A one-way clutch is needed on the brake drum of a recliner drive, 100,000 a year: seen from the bearing end, the drum must turn anticlockwise with little drag and lock when up to 1.7 N m turns it clockwise. The drum is a greased bronze cylinder of 22 mm diameter and 8 mm length between a disc at 0 and a bearing at 8 mm; round it the housing has a 25.4 mm bore, with one radial slot, 1.5 mm wide, from 2.5 to 8 mm along the axis and from 14 to 19 mm radius, to take the reaction. Inside 14 mm the slot's mouth flares, to 4 mm wide at the bore, which leaves room for a bend in the wire.

A coil that grips the drum does this with one piece of wire. It is wound right-handed, with its tang at the bearing end. Clockwise, the drum drags the wire away from the tang and tightens it; anticlockwise, it loosens.

Square spring steel wire of 1.2 mm lies flat on the drum and keeps the coil to 24.4 mm outside, within the bore. Five turns at 1.25 mm pitch take 7.45 mm of the 8.

The coil is wound 70° tighter than it sits. That grips with 206,000 × 0.173 × 1.22 / 364 = 119 N mm, so the free direction drags only 0.12 N m. Five turns at a friction of 0.12 multiply the grip by e^3.8, about 43, which gives some 5 N m against the 1.7 needed. The tang bends outwards and ends at 18.5 mm radius, inside the slot.

CAD program (build123d, mm):

```python
"""Brake spring, drawn as it sits on the drum. Along +Z from its free end, which lies 0.3 mm from the disc; the tang points to +X."""

from math import asin, cos, degrees, radians, sin
from build123d import *

DRUM_D = 22
SPRING_WIRE = 1.2
SPRING_PITCH = 1.25
SPRING_TURNS = 5
SPRING_R = (DRUM_D + SPRING_WIRE) / 2
TANG_BEND = 2.4
TANG_END = 18.5


def polar(radius, angle, about=(0, 0)):
    return about[0] + radius * cos(radians(angle)), about[1] + radius * sin(radians(angle))


def span(x0, x1, y0, y1, mode=Mode.ADD):
    """A rectangle of the open sketch, by its edges."""
    with Locations(((x0 + x1) / 2, (y0 + y1) / 2)):
        Rectangle(abs(x1 - x0), abs(y1 - y0), mode=mode)


def turned(points):
    """Half section, as (radius, z), of a piece that is round about Z."""
    with BuildSketch(Plane.XZ) as section:
        Polygon(*points, align=None)
    return section.sketch


TANG_TURN = degrees(asin(TANG_BEND / (SPRING_R + TANG_BEND)))  # the coil ends this far before the tang's line
TANG_ROOT = polar(SPRING_R + TANG_BEND, -TANG_TURN)

half, rise = SPRING_WIRE / 2, SPRING_TURNS * SPRING_PITCH
with BuildPart() as turn:
    with BuildLine() as path:
        Helix(SPRING_PITCH, SPRING_PITCH / 2, SPRING_R)
    sweep(turned([(SPRING_R - half, 0), (SPRING_R + half, 0), (SPRING_R + half, SPRING_WIRE), (SPRING_R - half, SPRING_WIRE)]), path=path.line, is_frenet=True)
with BuildPart() as spring:
    with Locations(*[Location((0, 0, k * SPRING_PITCH / 2), (0, 0, 180 * k - TANG_TURN)) for k in range(2 * SPRING_TURNS)]):
        add(turn.part, clean=False)
    with BuildSketch(Plane.XY.offset(rise)):
        with Locations(TANG_ROOT):
            Circle(TANG_BEND + half)
            Circle(TANG_BEND - half, mode=Mode.SUBTRACT)
        Polygon((0, 0), TANG_ROOT, (TANG_ROOT[0], SPRING_R), align=None, mode=Mode.INTERSECT)
        span(TANG_ROOT[0], TANG_END, -half, half)
    extrude(amount=SPRING_WIRE, clean=False)

result = spring.part
```
